- Joins the soft tip of a touchscreen stylus to its barrel and carries the touch signal between them, so it must conduct.
- The barrel is an aluminium tube, 8 mm outside and 6 mm inside, cut square. Datum: its lower end.
- The tip is conductive silicone, hollow with 0.6 mm walls: a dome 6 mm across on a stem 4.4 mm across and 5 mm long, whose 3.2 mm bore is open at the top. It is pushed in by hand and must be replaceable.
- Loads: finger pressure on the screen, and drops onto a floor.
- Handled all day with damp or dirty hands.
- 4,000 a year.

It has to conduct, resist sweat and be round to close fits, which suits free-cutting brass C360, turned and then chrome plated.

A spigot of 5.9 mm enters the 6 mm tube and leaves 0.05 mm all round for conductive epoxy. At 6 mm long it gives 3.14 x 5.9 x 6 = 111 mm² of bond. A 0.3 mm chamfer leads it in.

Outside, a 2 mm land continues the barrel's 8 mm. The rest tapers to 6.8 mm over a total length of 11.5 mm, so the user sees the point of contact, and the end still stands 0.4 mm outside the tip's dome.

The stem's hole is 4 mm wide, so the 4.4 mm silicone is squeezed in toward its own bore and holds without glue. It is 6 mm deep, 1 mm more than the stem, so the dome seats on the end face. The wall round the hole is 1.4 mm at its thinnest.

CAD program (CadQuery, mm):

```python
"""Stylus nose."""

import cadquery as cq

STYLUS_D = 8
STYLUS_BORE = 6
NOSE_L = 11.5
NOSE_D = 6.8
NOSE_LAND = 2
SPIGOT_R = STYLUS_BORE / 2 - 0.05
SPIGOT_L = 6
TIP_STEM = 4
TIP_SEAT = 6

nose = (
    cq.Workplane("XZ")
    .polyline([
        (0, -NOSE_L),
        (NOSE_D / 2, -NOSE_L),
        (STYLUS_D / 2, -NOSE_LAND),
        (STYLUS_D / 2, 0),
        (SPIGOT_R, 0),
        (SPIGOT_R, SPIGOT_L),
        (0, SPIGOT_L),
    ])
    .close()
    .revolve(360, (0, 0, 0), (0, 1, 0))
    .faces("<Z").workplane().hole(TIP_STEM, TIP_SEAT)
    .faces(">Z").edges().chamfer(0.3)
)

result = nose
```
